This plate is the whole frame of a small indoor robot base. Datum: chassis centre, x across, y rearward.

- Below: four motor mounts with 40 x 40 mm feet, centred at x ±44, y −76 and 90.5. Each takes four M3 bolts, 24 mm apart in x and 30 in y. The bolts leave 4 mm for the plate.
- Above: four posts on M3 screws at (±80.5, −36) and (±28, 62.5).
- Tyres, 65 mm across and 26 wide with round shoulders, turn at x ±90.5, y −76 and 90.5, with axles 34 mm below the underside. Stay 2 mm clear.
- Two 4 mm wire bundles come up near the centre line over each axle.
- Load: 20 N for months, over the mounts; up to 5 N of it may stand in the middle.
- Bare circuit boards sit on top and need spare screw holes.
- Room: 290 x 200 mm.
- 1,000 a year, at low cost.

The plate must insulate, take many holes and cost little. Acrylic cut by laser does this in one flat operation: the edges need no finishing, and extra holes need no tooling.

At 3.2 mm it fits the bolts' 4 mm grip. The standing load decides where weight may go, since acrylic bears only 5 to 10 MPa for good. I estimate 5 MPa with 20 N over the mounts, to be tested.

The outline follows the tyres. It is 152 mm wide between the front pair, opens to 180 mm behind them for the front posts, and draws in again at the rear. At its nearest, beside the front tyres, the edge lies 1.5 mm inward of their inner faces and 1.5 mm above their tops. That would leave 2.1 mm to a square shoulder, and leaves 3 mm or more to their round ones. The inner corners of the wings have an 8 mm radius against cracking.

A 26 x 10.5 mm slot over each axle passes both bundles. Bolt and post holes are 3.4 mm; spare holes are 3 to 4 mm. The middle also has two larger openings and four diagonal slots, whose ends are the weak spots.

The part in CadQuery (millimetres):

```python
"""Deck."""

import cadquery as cq

M3_CLEAR = 3.4
FRONT_AXLE, REAR_AXLE = -76, 90.5
DECK_L, DECK_W, DECK_T = 260, 180, 3.2
NOSE_X, SIDE_X, SIDE_Y = 45, 76, -102
WING_FROM, WING_TO, WING_ROOT_R = -42, -8, 8
WAIST_FROM, WAIST_MID, TAIL_CORNER = (77, 68), (75.5, 90), (79, 118)
SHOULDER_X, TAIL_NOTCH_Y, TAIL_NOTCH_R = 59, 119, 40
DECK_CORNER_R = 1.5
NOSE_SLOT_Y, NOSE_SLOT = -118.5, (33, 4)
CABLE_SLOT = (26, 10.5)
CROSS_Y, CROSS_FROM, CROSS_TO, CROSS_W, CROSS_ANGLE = 23.5, 20, 50, 2.5, 45
ROUND_D = 20
OVAL_Y, OVAL = 52.5, (27, 22)
SMALL_HOLE, LARGE_HOLE = 3, 4
ROW_X, ROW_FROM, ROW_PITCH, ROW_COUNT = 10, -53, 15, 4
SMALL_PAIRS = [(66, -52), (80, -23), (55, 7.5), (75.5, 7.5), (30, 3), (30, 44), (22.5, 72.5), (68, 71), (14.5, 114.5), (22.5, 114.5), (69, 118)]
LARGE_PAIRS = [(45, -116)]
NOSE_HOLES = [(-27, NOSE_SLOT_Y), (21, NOSE_SLOT_Y)]
SERVO_HOLES = [(-12.5, -66.5), (15.5, -66.5)]
SPARE_X, SPARE_PITCH = 49.5, (14, 16)  # holes for the brackets of a smaller motor
STANDOFF_PAIRS = [(80.5, -36), (28, 62.5)]
BOLT_X, BOLT_PITCH = 44, (24, 30)


def both_sides(points):
    return [(side * x, y) for x, y in points for side in (-1, 1)]


def grid(centre, pitch):
    return [(centre[0] + i * pitch[0] / 2, centre[1] + j * pitch[1] / 2) for i in (-1, 1) for j in (-1, 1)]


CORNERS = {"front left": (-1, FRONT_AXLE), "front right": (1, FRONT_AXLE), "rear left": (-1, REAR_AXLE), "rear right": (1, REAR_AXLE)}
BOLT_HOLES = [hole for side, axle in CORNERS.values() for hole in grid((side * BOLT_X, axle), BOLT_PITCH)]
SPARE_HOLES = [hole for side, axle in CORNERS.values() for hole in grid((side * SPARE_X, axle), SPARE_PITCH)]
STANDOFF_HOLES = both_sides(STANDOFF_PAIRS)
DECK_HOLES = {
    SMALL_HOLE: both_sides([(ROW_X, ROW_FROM + ROW_PITCH * k) for k in range(ROW_COUNT)] + SMALL_PAIRS),
    M3_CLEAR: BOLT_HOLES + STANDOFF_HOLES + SERVO_HOLES,
    LARGE_HOLE: both_sides(LARGE_PAIRS) + NOSE_HOLES + SPARE_HOLES,
}

nose, tail, wing = -DECK_L / 2, DECK_L / 2, DECK_W / 2
deck = (
    cq.Workplane("XY")
    .moveTo(0, nose)
    .lineTo(NOSE_X, nose)
    .lineTo(SIDE_X, SIDE_Y)
    .lineTo(SIDE_X, WING_FROM)
    .lineTo(wing, WING_FROM)
    .lineTo(wing, WING_TO)
    .lineTo(*WAIST_FROM)
    .threePointArc(WAIST_MID, TAIL_CORNER)
    .lineTo(SHOULDER_X, tail)
    .lineTo(0, TAIL_NOTCH_Y)
    .close()
    .extrude(DECK_T)
    .mirror("YZ", union=True)
)
for corners, radius in (
    (both_sides([(SIDE_X, WING_FROM)]), WING_ROOT_R),
    ([(0, TAIL_NOTCH_Y)], TAIL_NOTCH_R),
    (both_sides([(NOSE_X, nose), (SIDE_X, SIDE_Y), (wing, WING_FROM), TAIL_CORNER, (SHOULDER_X, tail)]), DECK_CORNER_R),
):
    uprights = deck.edges("|Z")
    edges = [uprights.edges(cq.selectors.NearestToPointSelector((x, y, DECK_T / 2))).val() for x, y in corners]
    deck = deck.newObject(edges).fillet(radius)

for diameter, places in DECK_HOLES.items():
    deck = deck.pushPoints(places).circle(diameter / 2).cutBlind(DECK_T)

deck = (
    deck.pushPoints([(0, NOSE_SLOT_Y)])
    .slot2D(*NOSE_SLOT)
    .cutBlind(DECK_T)
    .pushPoints([(0, FRONT_AXLE), (0, REAR_AXLE)])
    .slot2D(*CABLE_SLOT)
    .cutBlind(DECK_T)
    .pushPoints([(0, OVAL_Y)])
    .slot2D(*OVAL)
    .cutBlind(DECK_T)
    .pushPoints([(0, CROSS_Y)])
    .circle(ROUND_D / 2)
    .cutBlind(DECK_T)
    .center(0, CROSS_Y)
    .polarArray((CROSS_FROM + CROSS_TO) / 2, CROSS_ANGLE, 360, 4)
    .slot2D(CROSS_TO - CROSS_FROM + CROSS_W, CROSS_W)
    .cutBlind(DECK_T)
)

result = deck
```
